End wall for the fog bath of a disinfection robot, on the side where a hose shows the liquid's level outside the cabinet. Quantity: 300 a year.

Datum: the wall's lower front corner, seen from the side.
- It stands between the bath's front and rear walls, which are 145.5 mm apart. The bath is 142 mm high. These walls and the floor are polypropylene, and the joints must hold liquid.
- The hose's elbow has an M12 × 1.5 thread, 9 mm long, and seats on a sealing washer 1.2 mm thick when squeezed. Its axis is 17 mm back and 87 mm up. It screws in from outside, without a nut inside.
- Liquid stands up to 64 mm above the datum.
- A tug on the hose is taken as 30 N, 35 mm outside the wall.

With no nut, the wall itself has to hold the elbow's thread. Its washer leaves 7.8 mm of the thread to engage, so I choose 8 mm sheet: the thread is used over five turns and doesn't stick out into the bath.

The sheet is polypropylene, like the walls beside it, so the corners can be welded with hot air and a rod of the same plastic. It is a plain rectangle, 145.5 × 142, cut by laser and tapped.

The thread's lower edge lies 17 mm above the highest liquid level, so its washer normally seals only against fog. A 30 N tug makes about 1 N m at the wall. The washer is too soft to count on for this, so the thread takes it: over 12 × 7.8 mm it presses the polypropylene with about 10 MPa at most, a third of the yield stress of some 30 MPa. The hole's edge is 11 mm from the front weld.

The part in CadQuery (millimetres):

```python
"""Bath vent end.

Drawn in its place in the robot, with the front toward -x and z up: the wall's lower front corner,
the brief's datum, is at x = -114, z = 538, and the wall's outside is at y = -156.
"""

import cadquery as cq

SHEET = 1.5
CABINET_X1 = 41
BACK_X = CABINET_X1 - SHEET  # inside of the cabinet's back
WALL = 8
BATH_X0 = -122
BATH_Y0 = -156
BATH_Z0 = 538
BATH_Z1 = 680
BATH_IN_X0 = BATH_X0 + WALL
BATH_IN_X1 = BACK_X - WALL
BATH_IN_Y0 = BATH_Y0 + WALL
VENT_AT = (-97, 625)  # where the outside hose starts
VENT_THREAD = (12, 1.5)

wall = (
    cq.Workplane("XZ", origin=(0, BATH_IN_Y0, 0))
    .moveTo((BATH_IN_X0 + BATH_IN_X1) / 2, (BATH_Z0 + BATH_Z1) / 2)
    .rect(BATH_IN_X1 - BATH_IN_X0, BATH_Z1 - BATH_Z0)
    .moveTo(*VENT_AT)
    .circle(VENT_THREAD[0] / 2)
    .extrude(WALL)
)

result = wall
```
